We need the cap that closes the electronics end of a 50 mm robot joint. Datum is its outer rear face, with x and y from the axis.

A 46 mm circuit board lies at 4.2 mm. M2 standoffs above it sit on a 43 mm circle at 37.5 degrees in each quarter. These reach from the board to 0.1 mm inside the rear face (x by y, centre):
- 4.3 × 9.5 at (18.25, ±5.1)
- 8.3 × 4.3 at (10.7, −1.85) and (10.7, 4.15)
- 4.3 × 8.3 at (−6, 10.7) and (0, 10.7)
- 7 × 4.3 at (−1, 18.1) and (6.8, 18.1)
- a switch, 2.4 × 4.4, at (−6.8, 18.1), only 3 mm deep

A 2.5 mm light pipe sits at (−10.1, −18). A hot chip at (−3.5, −13) needs cooling through an 8 mm pad. Cables leave through an 8 mm centre hole; a 9.6 mm tube turns in front of it and ends at 2.1. The housing's tongue, 48.15 mm outside, ends at 12.3 and its shoulder is at 14.3. The board stack's height varies a little. Indoor use, handling loads only, 2,000 a year.

The cap must be held by the board stack and still meet the housing, and only one of the two can set its height. I let it seat on the board: four posts, 4.8 mm thick, rise from the floor to 4.2 mm, and countersunk M2 screws pass through them into the standoffs. The rim stops at 14.0 mm, so a 0.3 mm seam takes up the stack's tolerance.

It is turned from 6061 bar, then milled inside for the posts and outside for the openings. The floor is 1.5 mm, 0.6 mm clear of the turning tube, and the wall 1.7 mm. The aluminium floor also takes the chip's heat from the pad.

Eight separate socket openings won't work. The two long sockets stand 0.7 mm apart, and with about 0.55 mm of clearance round each there is no web left. So two stepped windows each take a group, with 1.2 mm corner radii. The cable hole has a 1.2 mm chamfer, so no sharp edge meets the cable at the rear face.

The model, in CadQuery:

```python
"""Rear cover."""

from math import dist, hypot
import cadquery as cq

bore_d = 8
body_d = 50
seam_z = 14.3
seam_gap = 0.3  # the cover seats on the board stack, and this takes up its tolerance
lead_in = 0.3
clearance = {2: 2.2, 3: 3.2}
countersink_d = 4.5  # ISO 10642 M2


def around(count, first=0):
    return [first + 360 * k / count for k in range(count)]


room_d = 46.6
floor_t = 1.5
lap_d = 48.3
lap_h = 2
post_r = 21.5
post_angles = around(4, 37.5)
post_d = 4.8
pocket_corner_r = 2.2
interface_z = 4.2
windows = [[(5.9, -4.55, 16, 6.85), (15.55, -10.4, 20.95, 10.4)], [(-8.7, 6, 2.7, 16), (-8.7, 15.4, 10.9, 20.8)]]
window_r = 1.2
bore_chamfer = 1.2
light_at = (-10.1, -18)
light_d = 2.5


def corners(points):
    """(radius, height) points; a third number chamfers that corner."""
    out = []
    for k, (r, z, *cut) in enumerate(points):
        if not cut:
            out.append((r, z))
            continue
        for other in (points[k - 1], points[(k + 1) % len(points)]):
            share = cut[0] / dist((r, z), other[:2])
            out.append((r + (other[0] - r) * share, z + (other[1] - z) * share))
    return out


def facing(z, up=True):
    """A work plane at height z that looks up or down."""
    return cq.Workplane(cq.Plane((0, 0, z), (1, 0, 0), (0, 0, 1 if up else -1)))


def post_pocket():
    """The round room, less the four posts that the circuit board lies on."""
    posts = (
        facing(floor_t)
        .polarArray(post_r, post_angles[0], 360, len(post_angles))
        .circle(post_d / 2)
        .extrude(interface_z - floor_t)
    )
    return (
        facing(floor_t)
        .circle(room_d / 2)
        .extrude(interface_z - floor_t)
        .cut(posts)
        .edges("|Z")
        .filter(lambda e: abs(hypot(e.Center().x, e.Center().y) - room_d / 2) < 0.01 and abs(e.Center().y) > 1)
        .fillet(pocket_corner_r)
    )


cover_h = seam_z - seam_gap
rear_cover_section = [
    (bore_d / 2, 0, bore_chamfer), (body_d / 2, 0, 0.4), (body_d / 2, cover_h, 0.1), (lap_d / 2, cover_h, lead_in),
    (lap_d / 2, cover_h - lap_h), (room_d / 2, cover_h - lap_h), (room_d / 2, interface_z), (bore_d / 2, interface_z)]


def cover_windows():
    openings = cq.Workplane("XY")
    for x0, y0, x1, y1 in windows[0] + windows[1]:
        openings = openings.moveTo(x0, y0).rect(x1 - x0, y1 - y0, centered=False).extrude(floor_t)
    return openings.edges("|Z").fillet(window_r)


cover = (
    cq.Workplane("XZ")
    .polyline(corners(rear_cover_section))
    .close()
    .revolve(360, (0, 0, 0), (0, 1, 0))
    .cut(post_pocket())
    .cut(cover_windows())
)

# seen from below, the angles run the other way
cover = (
    cover.copyWorkplane(facing(0, up=False))
    .polarArray(post_r, -post_angles[0], 360, len(post_angles))
    .cskHole(clearance[2], countersink_d, 90, interface_z)
)
cover = cover.copyWorkplane(facing(floor_t)).pushPoints([light_at]).hole(light_d, floor_t)

result = cover
```
